- Shuts a motor controller's case from below and keeps hands and crop off the electronics. It must let water out. 2000 a year.
- Datum: the case's rim, z up into the case; x from the rotor shaft.
- Case: rim from x = -200 to -58 and 62 wide outside, wall 2, sides leaning inward by 1.5°.
- M3 screws come through the side walls at x = -163 and -80, 10 above the rim. There is no access for a nut once it is shut.
- Six screw bosses, 8.4 across, reach down to the rim at x -186, -140 and -94, y ±25.5.
- Leads rise at x = -117, y = 0, through a bush of 15 bore.
- The controller's underside is 2 above the rim. Its motor sockets, from x = -76 to -59 and y ±13.5, reach lower, to 1.5 above the rim.
- Load: its own weight and vibration. Outdoors, hosed down.

Only 2 mm lies between rim and controller, and 1.5 mm at its motor sockets, so the floor must be thin sheet. I take 5052-H32, 0.91 mm thick, because it bends without cracking. It leaves about 1.1 mm of air above it, and 0.6 mm under the sockets. Laser cutting and four bends make it, and black anodising protects it.

Four tabs, 9 mm wide, stand up against the inside of the side walls. They are bent by 91.5°, not 90°, to lie flat on walls that lean by 1.5°. Each has a 4.2 mm hole for an M3 press nut, since nobody can hold a loose nut inside a closed case.

Notches 10.5 mm wide clear the six bosses, and a 20 mm hole keeps its edge clear of the leads, which leave their bush within 15 mm.

The plate is 136 × 52 mm. That leaves nearly 3 mm along each side wall and about 1 mm at the ends, so water runs out along the edges wherever the arm tilts.

CAD program (build123d, mm):

```python
"""Case floor."""

import math
from build123d import *

DRAFT = 1.5
BOLT_Y = 25.5
RIB_X = (-186, -140, -94)
RIB_H = 24
LEAD_X = -117
LEAD_D = 18
CASE_W = 62
CASE_WALL = 2
CASE_SCREW_X = (-163, -80)
CASE_SCREW_Z = 34
FLOOR_X, FLOOR_T, FLOOR_BEND, FLOOR_TAB, FLOOR_NOTCH = (-197, -61), 0.91, 1, (9, 15), 10.5  # the sheet that shuts the case from below, on its side screws
X, Y, Z = Vector(1, 0, 0), Vector(0, 1, 0), Vector(0, 0, 1)
CUT = Mode.SUBTRACT


def sin(a):
    return math.sin(math.radians(a))


def cos(a):
    return math.cos(math.radians(a))


def tan(a):
    return math.tan(math.radians(a))


def facing(at, way):
    """A place whose z points along way."""
    return Plane(origin=at, z_dir=way).location


def point(place, *at):
    return (place * Pos(*at)).position


def outline(points, plane=Plane.XY):
    return plane * Face(Wire.make_polygon([(u, v, 0) for u, v in points]))


def rod(at, way, d, length, draft=0.0):
    """A round pin from at along way, which narrows by its draft."""
    plane = Plane(origin=at, z_dir=way)
    return Solid.make_cone(d / 2, d / 2 - length * tan(draft), length, plane) if draft else Solid.make_cylinder(d / 2, length, plane)


def block(x0, x1, y0, y1, z0, z1):
    return Solid.make_box(abs(x1 - x0), abs(y1 - y0), abs(z1 - z0), Plane((min(x0, x1), min(y0, y1), min(z0, z1))))


CLINCH_HOLE = 4.2
RIB_BOLTS = [(x, s * BOLT_Y) for x in RIB_X for s in (1, -1)]
CASE_SIDES = [Rot(0, 0, 90 - 90 * s) * Pos(0, CASE_W / 2, 0) * Rot(DRAFT, 0, 0) for s in (1, -1)]  # on each side wall's outside, at the rim: y outward, z up the wall
CASE_SCREWS = [Pos(x, 0, 0) * side * facing((0, 0, CASE_SCREW_Z - RIB_H), Y) for side in CASE_SIDES for x in CASE_SCREW_X]
BEND_R = FLOOR_BEND + FLOOR_T
TAB_FOOT = (BEND_R + (CASE_WALL + BEND_R) * sin(DRAFT)) / cos(DRAFT)  # how far up the wall a tab's bend ends
FLOOR_HALF = point(CASE_SIDES[0], 0, -CASE_WALL - BEND_R, TAB_FOOT).Y


def floor_plan():
    with BuildSketch() as plan:
        with Locations((sum(FLOOR_X) / 2, 0)):
            Rectangle(FLOOR_X[1] - FLOOR_X[0], 2 * (FLOOR_HALF - FLOOR_BEND))
        with Locations(*((x, 0) for x in CASE_SCREW_X)):
            Rectangle(FLOOR_TAB[0], 2 * FLOOR_HALF)
        with Locations(*((x, y + math.copysign(FLOOR_NOTCH / 2, y)) for x, y in RIB_BOLTS)):
            SlotCenterToCenter(FLOOR_NOTCH, FLOOR_NOTCH, rotation=90, mode=CUT)
        with Locations((LEAD_X, 0)):
            Circle(LEAD_D / 2 + 1, mode=CUT)
    return plan.sketch


width, high = FLOOR_TAB
section = outline([(x, z) for x, z in ((-width / 2, 0), (width / 2, 0), (width / 2, FLOOR_T), (-width / 2, FLOOR_T))], Plane.XZ.offset(-FLOOR_HALF))
bend = Solid.revolve(section, 90 + DRAFT, Axis((0, FLOOR_HALF, BEND_R), X))
tab = [bend, CASE_SIDES[0] * block(-width / 2, width / 2, -CASE_WALL - FLOOR_T, -CASE_WALL, TAB_FOOT, high)]
with BuildPart() as floor:
    extrude(floor_plan(), FLOOR_T)
    add([Pos(x, 0, 0) * Rot(0, 0, turn) * part for x in CASE_SCREW_X for turn in (0, 180) for part in tab])
    add([place * rod(Z, -Z, CLINCH_HOLE, CASE_WALL + 3) for place in CASE_SCREWS], mode=CUT)

result = floor.part
```
